- Where a servo's lead leaves its case, this part must stop pulls and bends from reaching the solder joints, and keep dust out.
- Lead: flat three-wire ribbon, 3.6 x 1.2 mm.
- Datum: outer face of the case's end wall, at the seam between two shells.
- Opening: 5.2 x 2.5 mm with 0.5 mm corners, half in each shell, through a 1.1 mm wall. The shells close on the part from above and below. Inside, a screw boss stands on either side of the opening, with 6.9 mm between the two.
- Outside, the aircraft's tray lies under the servo's ears, 12.6 mm above the seam. It can't be notched for the lead: a mounting screw stands there, 3.15 mm from the end wall.
- From -20 to 60 °C; the lead is folded and tugged by hand.
- One for each servo, 60,000 a year.

The shells close on this part anyway, so the seam can do the gripping. The waist is 2.8 mm high in a 2.5 mm opening. The 0.3 mm comes out of 1.6 mm of rubber above and below the ribbon, a squeeze of 19%. That grips the lead without glue and closes the gap to dust; how hard a tug it stands has to be tested.

It takes a soft material, so the part is moulded in TPE. It lies flat in the mould, and a slide forms the way for the ribbon.

Inside the wall, a flange of 6.4 x 3.8 mm and 0.8 mm thick is larger than the opening all round, so a pull on the lead can't draw the sleeve out. Outside, a nose stands out 3 mm and tapers by 8 degrees. It gets softer towards its tip, which spreads the bend. Its top is 10.7 mm below the ears, clear of a 3 mm tray. The servo goes into the tray tilted, lead end first, and swings level once the nose is below. The nose is too stubby to fold flat, so the tray's opening must be longer than the 29 mm case. The top of the tray then meets the end wall 6.7 + 1.9 + 3 = 11.6 mm above the case's bottom, and the far bottom edge needs √(29² + 11.6²) = 31.2 mm to pass. An opening of that length, centred on the case, still ends 2 mm short of the middle of each mounting screw.

The part in OpenSCAD (millimetres):

```openscad
// Strain relief. Origin: on the case's end wall, in the seam.

$fn = 96;

LOWER_WALL = 1.1;
EDGE_R = 0.15;
BREAK = 0.1;
WIRE_D = 1.2;
RELIEF_W = 6.4;
RELIEF_H = 3.8;
RELIEF_L = 3.0;
RELIEF_TAPER = 8;
RELIEF_R = 1.0;
THROAT_W = 5.2;
THROAT_H = 2.5;
FLANGE_T = 0.8;
SQUEEZE = 0.3;  // the waist is this much higher than the opening: the seam presses its walls 19% onto the ribbon
eps = 0.01;

module rounded_rectangle(w, h, r) {
    offset(r = r) square([w - 2 * r, h - 2 * r], center = true);
}

// Extrudes a YZ profile along +x from x0.
module extrude_x(x0, length) {
    translate([x0, 0, 0]) rotate([90, 0, 90]) linear_extrude(length) children();
}

// The strain relief's waist. The default height is the opening's.
module throat(x0, length, height = THROAT_H) {
    extrude_x(x0, length) rounded_rectangle(THROAT_W, height, RELIEF_R / 2);
}

// One corner of the tapered body, with its end edge rounded.
module relief_corner() {
    r = 2 * EDGE_R;
    arc_x = RELIEF_R - (RELIEF_L - r) * tan(RELIEF_TAPER) - r / cos(RELIEF_TAPER);
    steps = 24;
    rotate_extrude()
        polygon(concat(
            [[0, 0], [RELIEF_R, 0]],
            [for (i = [0 : steps])
                let (a = RELIEF_TAPER + (90 - RELIEF_TAPER) * i / steps)
                [arc_x + r * cos(a), RELIEF_L - r + r * sin(a)]],
            [[0, RELIEF_L]]
        ));
}

module tapered_body() {
    rotate([90, 0, -90])
        hull()
            for (x = [-1, 1], y = [-1, 1])
                translate([x * (RELIEF_W / 2 - RELIEF_R), y * (RELIEF_H / 2 - RELIEF_R), 0])
                    relief_corner();
}

difference() {
    union() {
        tapered_body();
        throat(-eps, LOWER_WALL + BREAK + 2 * eps, THROAT_H + SQUEEZE);
        extrude_x(LOWER_WALL + BREAK, FLANGE_T)
            rounded_rectangle(RELIEF_W, RELIEF_H, RELIEF_R);
    }
    extrude_x(-RELIEF_L - eps, 2 * (RELIEF_L + eps))
        hull()
            for (side = [-1, 1])
                translate([side * WIRE_D, 0]) circle(d = WIRE_D);
}
```
